- Keeps splashes out of a battery hatch under a robot's removable deck.
- Datum: the middle of the hatch, an opening 280 mm wide and 384 mm long with 20 mm corners, in a flat plate.
- The deck lies 2 mm above that plate, held by four screws outside the opening. It has holes of up to 10 mm right above the hatch.
- To both sides, 2 mm sheet fills the gap from 156 mm outward. The deck ends 210 mm ahead of the datum.
- The seal must lift off with the deck and seal again each time.
- Ten a year.

A frame round the opening would seal the rim but leave the deck's own holes open above the battery. A whole sheet shuts both, and it is simpler to cut.

It is closed-cell foam, so it does not soak up water. At 3 mm thick in a 2 mm gap it is squeezed by a third, which takes up some waviness of the plates and lets it spring back after each opening.

The sheet is 308 × 416 mm. That overlaps the opening by 14 mm at the sides and 16 mm at the ends. It stays 2 mm clear of the side sheets and of the deck's front edge, so it is never pinched on a step. The corners are rounded to 20 mm like the hatch.

It is cut from flat stock and stuck under the deck, so it comes away with it.

The model, in CadQuery:

```python
"""Hatch seal. Closed-cell foam, stuck under the deck, which squeezes its rim onto the top plate by a third"""

import cadquery as cq

HATCH_SEAL = (308, 416, 3)  # a foam sheet under the deck

result = cq.Workplane("XY").box(*HATCH_SEAL, centered=(True, True, False)).edges("|Z").fillet(20)
```
